If the elbow drive of a robot runs away, this piece must catch the forearm and spare the castings. It may be ruined in doing so, but a fitter must then be able to change it from outside.

It stands in the elbow's aluminium casting, on a boss 32 across; behind the boss's face, our datum, the metal is 47 deep. It circles the joint's axis at a radius of 104. The lug that it meets on the upper arm begins 24 out from the datum, and the arm's own face lies 42 out. The lug's sides will be cut to suit your width.

The drive pushes with up to 1,020 N m, which must do no harm. A runaway brings about 180 J. The casting runs up to 50 K warmer than the hall. 1,500 a year.

The drive's push is 1,020 / 0.104 = 9.8 kN, which the pin must bear without bending. A runaway's 180 J should then go into bending steel. That asks for a ductile bar, so I take S355, 20 across.

At 420 MPa, usual for such bar, it bends at 20³ / 6 × 420 = 0.56 kN m. On the lever of 24 that is 23 kN; at the least yield of 345 MPa it is still 19 kN, nearly twice the drive's push. 180 / 560 = 0.32 rad, so a runaway bends it about 18°.

It sits 40 deep and stands 38 out: 14 of overlap with the lug, and 4 short of the arm. The shank is ground 0.05 over its socket. Aluminium 50 K warmer grows 0.011 away from it, so it stays tight.

An M10 thread in the outer end takes a puller. Its hole stops 19 short of the socket's mouth, where the bending is worst.

The model, in FreeCAD:

```python
"""J3 stop pin."""

import math

import FreeCAD as App
import Part
from FreeCAD import Vector

PITCH = {10: 1.5}
TAP_DRILL = {10: 8.5}
TIGHT_IN_ALLOY = {20: 0.05}

# An end stop: a steel pin, pressed deep into a casting, that takes up a runaway's energy by bending and is then replaced.
across = 20
socket = 40
out = 38
shank = (across + TIGHT_IN_ALLOY[across]) / 2

# The puller's thread
size = 10
length = 10
thread = math.ceil(length + 1.5 * PITCH[size])
depth = thread + math.ceil(2 * PITCH[size])
major, core = size / 2, TAP_DRILL[size] / 2


def spun(profile):
    """A solid of revolution about Z from a half section (radius, z)."""
    points = [Vector(radius, 0, z) for radius, z in profile]
    face = Part.Face(Part.makePolygon(points + points[:1]))
    return face.revolve(Vector(0, 0, 0), Vector(0, 0, 1), 360)


pin = spun([
    (0, -socket),
    (shank - 1.5, -socket),
    (shank, -socket + 1.5),
    (shank, out - 1),
    (shank - 1, out),
    (0, out),
])

tapped = spun([
    (0, out),
    (major, out),
    (major, out - thread),
    (core, out - thread),
    (core, out - depth),
    (0, out - depth - 0.6 * core),
])

result = pin.cut(tapped)
Part.show(result)
```
